- **Role:** top of a tilted table on which steel blanks roll into a corner.
- **Datum:** the table's centre, x across, y along.
- **Frame below:** side tubes from x = ±483 to ±553, 2,640 mm long; seven 40 mm cross tubes, 428 mm apart, the middle one at y = 0.
- **On top:** 18 ball units with M8 studs and nuts, at x = 0 and ±300, y = ±210, ±630 and ±1,050.
- **Fences:** 10 mm bars to be welded on, centred at x = −535 and y = 1,300.
- **Load:** 1,200 N, at worst on three balls.
- **Indoors,** oily blanks.
- **Output:** 150 a year.

The top only has to hold the balls in one plane and the fences in place, so a flat laser-cut sheet of S235 is enough. It is welded to the frame.

Each ball stands about midway between two cross tubes. With 400 N on one ball and a clear span of 388 mm, 3 mm sheet gives way by roughly 1 mm, which a rolling blank doesn't notice.

At 1,090 × 2,620 mm the sheet ends about 8 mm inside the side tubes' outer faces, which leaves a ledge for the seam. It also reaches 5 mm beyond each fence, for the weld there.

Eighteen 9 mm holes take the studs. There are 66 further holes of 24 mm; their rows are set 52 mm off centre, so that none lands on a cross tube.

CAD program (CadQuery, mm):

```python
"""Table sheet."""

import cadquery as cq

CLEARANCE = {3: 3.4, 4: 4.5, 5: 5.5, 6: 6.6, 8: 9, 10: 11, 12: 13.5, 16: 17.5, 20: 22}


def make_table_sheet():
    return (
        cq.Workplane("XY")
        .box(1090, 2620, 3, centered=(True, True, False))
        .edges("|Z")
        .fillet(10)
        # ball studs
        .faces(">Z")
        .workplane(origin=(0, 0, 3))
        .rarray(300, 420, 3, 6)
        .hole(CLEARANCE[8])
        .faces(">Z")
        .workplane(origin=(0, 52, 3))
        .rarray(150, 210, 6, 11)
        .hole(24)
    )


result = make_table_sheet()
```
